Mains and signal cables of a take-out robot meet in a wall box on the side of its steel beam. Your piece is the box's back, floor and front edge.

x runs along the beam from the box's middle, y from the beam's side into the beam, so that the box lies at negative y, z up from the box's underside. The beam's flat side lies at y = 0 from z = 180 to 276. Separate end walls, 156 mm deep and 230 mm high, stand at x = ±186 to ±188. A cover closes the front and top, and needs two M4 threads at x = ±135, z = 16, y = -156.

Inside, a terminal strip and a relay module screw to the back with M4 at x = -55 and x = 105, each at z = 64 and 126. An M16 cable gland enters from below at x = 150, y = -110. An M6 earth stud is welded upright on the floor at x = 20, y = -90. The contents weigh about 1 kg. Expect dust and oil mist; 300 a year.

Back, floor and front edge can be one strip, bent twice. It is laser-cut from 2 mm DC01, 372 mm long, to fit between the end walls that are welded to it. One piece leaves no seam along the floor's long edges, where oil would creep in.

The back stands 230 mm high, so that it reaches the beam. Three M6 screws in a row at z = 205 hang it there, which is plenty for a kilogram of gear. The front edge turns up 26 mm. That stiffens the floor and gives the cover's screws a wall to pull against.

A 2 mm sheet is too thin for M4 threads that are opened often, so weld nuts sit in 6 mm holes at all six places: four for the gear and two for the cover. The gland has a 16.5 mm hole in the floor. The box is powder-coated after welding, with the earth stud masked, so that its lug meets bare metal.

CAD program (CadQuery, mm):

```python
"""Junction box."""

import cadquery as cq

M6_CLEAR = 6.6
NUT_HOLE = 6
SHEET = 2
JUNCTION_SIZE = (376, 156, 230)
JUNCTION_MOUNT = [(x, 205) for x in (-140, 0, 140)]
JUNCTION_LIP_SCREWS = [(-135, 16), (135, 16)]
JUNCTION_INLET = (150, -110)
# gear on the box's back: height, and place at (x, z)
TERMINALS, PRESS_RELAYS = (50, (-55, 95)), (50, (105, 95))  # in the junction box

JUNCTION_GEAR_SCREWS = [
    (x, z + s * (tall / 2 + 6)) for tall, (x, z) in (TERMINALS, PRESS_RELAYS) for s in (-1, 1)
]

length, depth, height = JUNCTION_SIZE
lip = 26
inside = SHEET  # bend radii
outside = 2 * SHEET

# The bent sheet: front lip, floor and back
part = (
    cq.Workplane("YZ")
    .moveTo(-depth, lip)
    .lineTo(-depth, outside)
    .tangentArcPoint((outside, -outside))
    .lineTo(-outside, 0)
    .tangentArcPoint((outside, outside))
    .lineTo(0, height)
    .lineTo(-SHEET, height)
    .lineTo(-SHEET, SHEET + inside)
    .tangentArcPoint((-inside, -inside))
    .lineTo(-depth + SHEET + inside, SHEET)
    .tangentArcPoint((-inside, inside))
    .lineTo(-depth + SHEET, lip)
    .close()
    .extrude(length / 2 - SHEET, both=True)
)

# Holes in the back
back = cq.Workplane("XZ")
part = part.cut(back.pushPoints(JUNCTION_MOUNT).circle(M6_CLEAR / 2).extrude(SHEET))
part = part.cut(back.pushPoints(JUNCTION_GEAR_SCREWS).circle(NUT_HOLE / 2).extrude(SHEET))

# Holes in the lip
part = part.cut(
    cq.Workplane("XZ")
    .workplane(offset=depth - SHEET)
    .pushPoints(JUNCTION_LIP_SCREWS)
    .circle(NUT_HOLE / 2)
    .extrude(SHEET)
)

# Inlet in the floor
part = part.cut(cq.Workplane("XY").center(*JUNCTION_INLET).circle(16.5 / 2).extrude(SHEET))

result = part
```
